The pointer of our gauge is only 0.3 mm thick and needs backing near its centre. The same piece should hide the 5 mm hole in the middle of the dial.

It sits directly under the pointer, on a 3.6 mm brass hub shank that is staked over beneath it, and turns with it. The pointer's underside is 4.7 mm above the dial. A screw head on the dial, 5.5 mm across and 2.1 mm high, is centred 21 mm from the axis. The scale's marks begin at 31 mm radius and must stay in view. The movement's damper allows this piece a moment of inertia of 1.5 x 10⁻⁷ kg m² at most. Expect vibration and damp air. 10,000 a year.

Inertia decides the size and the metal. An aluminium disc 28 mm across and 0.8 mm thick weighs 1.3 g, and ½ x 0.0013 x 0.014² gives 1.27 x 10⁻⁷ kg m². At 1 mm thick it would pass the limit.

It supports the pointer out to 14 mm and covers the dial's hole from any normal viewing angle. The scale stays 17 mm clear of its edge. Its underside turns 3.9 mm above the dial, and the screw head lies outside its rim.

The centre hole is 3.6 mm, to fit the shank. The disc is flat with no other features, so one stroke of a compound die cuts rim and hole together and keeps them concentric. Paint protects it from the damp.

CAD program (CadQuery, mm):

```python
"""Disc. Turns with the pointer; the damper is sized for its inertia."""

import cadquery as cq

DISC_D, DISC_T = 28, 0.8
HUB_D = 3.6

result = cq.Workplane("XY").circle(DISC_D / 2).circle(HUB_D / 2).extrude(DISC_T)
```
